- Closes the middle of a welding turntable against spatter. Fitters take it out when air and signal lines are led up through the table.
- Datum: table axis and the work face; depths downwards.
- Bore round it: 100 mm H7, in a faceplate that carries welding current.
- Seat: the flat head of a steel tube, 16 mm down, with two M5 threads on a 72 mm circle at 45 and 225 degrees. The tube must stay insulated from the faceplate.
- Fixture spigots enter the bore by up to 7 mm.
- Load: its own weight and falling spatter.
- It sits deep in the bore, with no edge to grip.
- 10 a year.

A metal cap could bridge the live faceplate and the tube, so the cap is phenolic laminate, which insulates and stands brief contact with spatter better than common plastics.

The seat is 16 mm down and spigots use 7 mm, so 9 mm is free. An 8 mm sheet fits with 1 mm to spare. The disc is 99.4 mm across, 0.3 mm clear all round, so it drops in without jamming and still closes the middle.

Two M5 countersunk screws hold it and leave nothing standing up under a fixture. Their countersinks are 2.9 mm deep, well within the thickness. Steel screws, though, would bring the tube's metal up to the cap's top, 1 mm under a live spigot, where one bead of spatter can bridge the gap. The screws are therefore plastic, M5 x 16; they hold little more than the cap's own weight. They are PEEK, as spatter would soon melt the drive in a polyamide head; a PEEK head that spatter still spoils is drilled out and the screw replaced.

With no edge to grip, the cap needs its own handle: an M6 thread in the middle takes any M6 screw, which pulls it out. Right through, this hole would let spatter fall down the tube, so it is blind: 6 mm deep, over a 2 mm floor. A bottoming tap leaves some 4 mm of full thread, ample for a cap of under 100 g. Spatter that gathers in the hole is picked out before the lifting screw goes in.

Outline, countersinks and thread hole are routed from flat sheet; no tooling is needed.

CAD program (CadQuery, mm):

```python
"""Centre cap. Of insulating laminate; a screw in its middle thread lifts it out when a fixture's lines are led up the tube. Its upper face lies on z = 0, 8 mm below the work face."""

import math
import cadquery as cq

PILOT_D = 100  # H7 bore of the faceplate
CAP_T = 8
CAP_PLAY = 0.6
CAP_PCD = 72
CAP_ANGLE = 45
CAP_M = 5  # PEEK screws: steel ones would bring the tube's metal up under a live spigot
CAP_PULLER_M = 6
CAP_PULLER_DEPTH = 6  # blind, so that no spatter falls down the tube
CLEARANCE = {2.5: 2.9, 4: 4.5, 5: 5.5, 6: 6.6, 8: 9, 10: 11, 12: 13.5, 20: 22}  # ISO 273 medium
SUNK_HEAD = {5: (11.2, 3), 6: (13.44, 4), 8: (17.92, 5)}  # ISO 10642: head, key


def circle_points(pcd, count=1, first=0):
    angles = [math.radians(first + 360 * k / count) for k in range(count)]
    return [(pcd / 2 * math.cos(a), pcd / 2 * math.sin(a)) for a in angles]


CAP_SCREWS = circle_points(CAP_PCD, 2, CAP_ANGLE)

cap = (
    cq.Workplane("XY")
    .circle((PILOT_D - CAP_PLAY) / 2)
    .extrude(-CAP_T)
    .pushPoints(CAP_SCREWS)
    .cskHole(CLEARANCE[CAP_M], SUNK_HEAD[CAP_M][0], 90)
    .pushPoints([(0, 0)])
    .hole(CAP_PULLER_M, CAP_PULLER_DEPTH)
)

result = cap
```
